Operators lock a micrometer's spindle with a small finger knob on top of a clamp screw. With the boss's face as zero and the screw just touching its collar, the screw's head spans 0.3 to 2.1 mm; it is 6.6 mm across, has two flats 4.4 mm apart and an M2.5 thread in its top. A fixed 1 mm pin, 4.05 mm off the axis, stands 1.2 mm above the boss; the flats then run parallel to the line from the axis to the pin. From that position the knob turns 65 degrees to tight, sinking slightly, and must be stopped by the pin after half a turn back, by which time it has risen 0.25 mm. It is turned with oily fingers, at up to 0.25 N m either way, and the barrel's shoulder stands 6.3 mm from its axis on one side. Plan for 20,000 a year.

Zinc is die-cast with grip, socket and stop in one piece, 12 mm across and about 4 mm high. A black electrocoat, some 0.02 mm thick, keeps sweat off the metal. Its 44 shallow grooves, 0.25 mm deep, give oily fingers a hold and fade out toward the top.

The socket is cast with 0.1 mm of play on the two flats, of which the coat leaves 0.06 mm. At 0.25 N m the pressure at the flats' ends is about 34 N/mm² over the full 1.8 mm. Over the lower 1.2 mm the track thins the wall there to nothing, but the upper 0.6 mm can hold alone: 34 × 1.8 / 0.6 is 102 N/mm², against some 200 for zinc. An M2.5 screw in a 5.2 mm counterbore clamps the 0.9 mm web over the screw's head.

Under the knob, a track 1.5 mm wide and 1.2 mm deep runs through 300 degrees. Less the pin's width, that gives 286 degrees of turn for the 245 needed. The 60 degree lug left over is the stop.

The lug is the weak spot. At the back stop the pin reaches only 0.65 mm into the track, so 0.25 N m puts 62 N on 0.65 mm², or 95 N/mm². That dents ABS, which bears some 40 and so suits only a light finger. Hence the zinc: it yields only at some 200 N/mm², so the stop takes the full torque twice over.

The model, in FreeCAD:

```python
"""Lock knob, die-cast in zinc. A low dome; the grooves between its ribs run up the rim and fade out at the plain ring round the screw.

z = 0 is the knob's underside, 0.3 mm above the boss's face when the screw just touches its collar; the pin then stands toward +x.
"""

from math import asin, degrees, sin, tan
import FreeCAD as App
import Part
from FreeCAD import Vector

LOCK_OPEN = 180
LOCK_HEAD_D = 6.6
LOCK_FLATS = 4.4
LOCK_HEAD_H = 1.8
KNOB_SEAT = 2.7
LOCK_KNOB_D = 12
LOCK_KNOB_TOP_D = 7
LOCK_KNOB_RIM = 1.9
LOCK_KNOB_H = 3.8
DOME_R = 1.8
RIBS = 44
RIB_H = 0.25
PIN_R = 4.05
PIN_D = 1
TRACK_W = 1.5
TRACK_DEPTH = 1.2
LUG_ANGLE = 60
SMALL_D = 2.5
SMALL_HEAD_D = 5

O, Y, Z = Vector(0, 0, 0), Vector(0, 1, 0), Vector(0, 0, 1)


def rounded(points, radius):
    """Edges of an open polyline with its inner corners rounded."""
    edges = []
    start = points[0]
    for before, corner, after in zip(points, points[1:], points[2:]):
        u = (before - corner).normalize()
        v = (after - corner).normalize()
        half = u.getAngle(v) / 2
        first = corner + u * (radius / tan(half))
        middle = corner + (u + v).normalize() * (radius / sin(half) - radius)
        last = corner + v * (radius / tan(half))
        edges.append(Part.LineSegment(start, first).toShape())
        edges.append(Part.Arc(first, middle, last).toShape())
        start = last
    edges.append(Part.LineSegment(start, points[-1]).toShape())
    return edges


r, top = LOCK_KNOB_D / 2, LOCK_KNOB_TOP_D / 2

root = [
    Vector(r - RIB_H, 0, -0.1),
    Vector(r - RIB_H - 0.04, 0, LOCK_KNOB_RIM - RIB_H / 2),
    Vector(top - 0.2, 0, LOCK_KNOB_H + 0.1),
]
outward = Y.cross((root[1] - root[0]).normalize())
section = Part.makePolygon([
    root[0],
    root[0] + outward * 0.35 - Y * 0.35,
    root[0] + outward * 0.35 + Y * 0.35,
    root[0],
])
groove = Part.Wire(rounded(root, DOME_R - RIB_H)).makePipeShell([section], True, False)
grooves = [groove.rotated(O, Z, i * 360 / RIBS) for i in range(RIBS)]

outline = [
    Vector(r, 0, 0),
    Vector(r - 0.04, 0, LOCK_KNOB_RIM),
    Vector(top, 0, LOCK_KNOB_H),
    Vector(0, 0, LOCK_KNOB_H + 0.5),
]
profile = Part.Face(Part.Wire(
    rounded(outline, DOME_R)
    + [
        Part.LineSegment(outline[-1], O).toShape(),
        Part.LineSegment(O, outline[0]).toShape(),
    ]
))

# the cylinder's seam is turned to the side that the flats cut off
head = Part.makeCylinder(LOCK_HEAD_D / 2 + 0.1, LOCK_HEAD_H).rotated(O, Z, 90).common(
    Part.makeBox(
        LOCK_KNOB_D, LOCK_FLATS + 0.1, LOCK_HEAD_H,
        Vector(-LOCK_KNOB_D / 2, -(LOCK_FLATS + 0.1) / 2, 0),
    )
)

track = Part.Face(Part.makePolygon([
    Vector(PIN_R - TRACK_W / 2, 0, 0),
    Vector(PIN_R + TRACK_W / 2, 0, 0),
    Vector(PIN_R + TRACK_W / 2, 0, TRACK_DEPTH),
    Vector(PIN_R - TRACK_W / 2, 0, TRACK_DEPTH),
    Vector(PIN_R - TRACK_W / 2, 0, 0),
])).revolve(O, Z, 360 - LUG_ANGLE)
track = track.rotated(O, Z, -LOCK_OPEN - degrees(asin(PIN_D / 2 / PIN_R)))

screw_hole = Part.makeCylinder((SMALL_D + 0.2) / 2, LOCK_KNOB_H + 1)
screw_head = Part.makeCylinder(
    (SMALL_HEAD_D + 0.2) / 2, LOCK_KNOB_H + 1 - KNOB_SEAT, Vector(0, 0, KNOB_SEAT)
)

# a rib, not a groove, stands at +x
knob = profile.revolve(O, Z, 360).cut(grooves).rotated(O, Z, 180 / RIBS)

result = knob.cut(head).cut(screw_hole.fuse(screw_head)).cut(track)
Part.show(result)
```
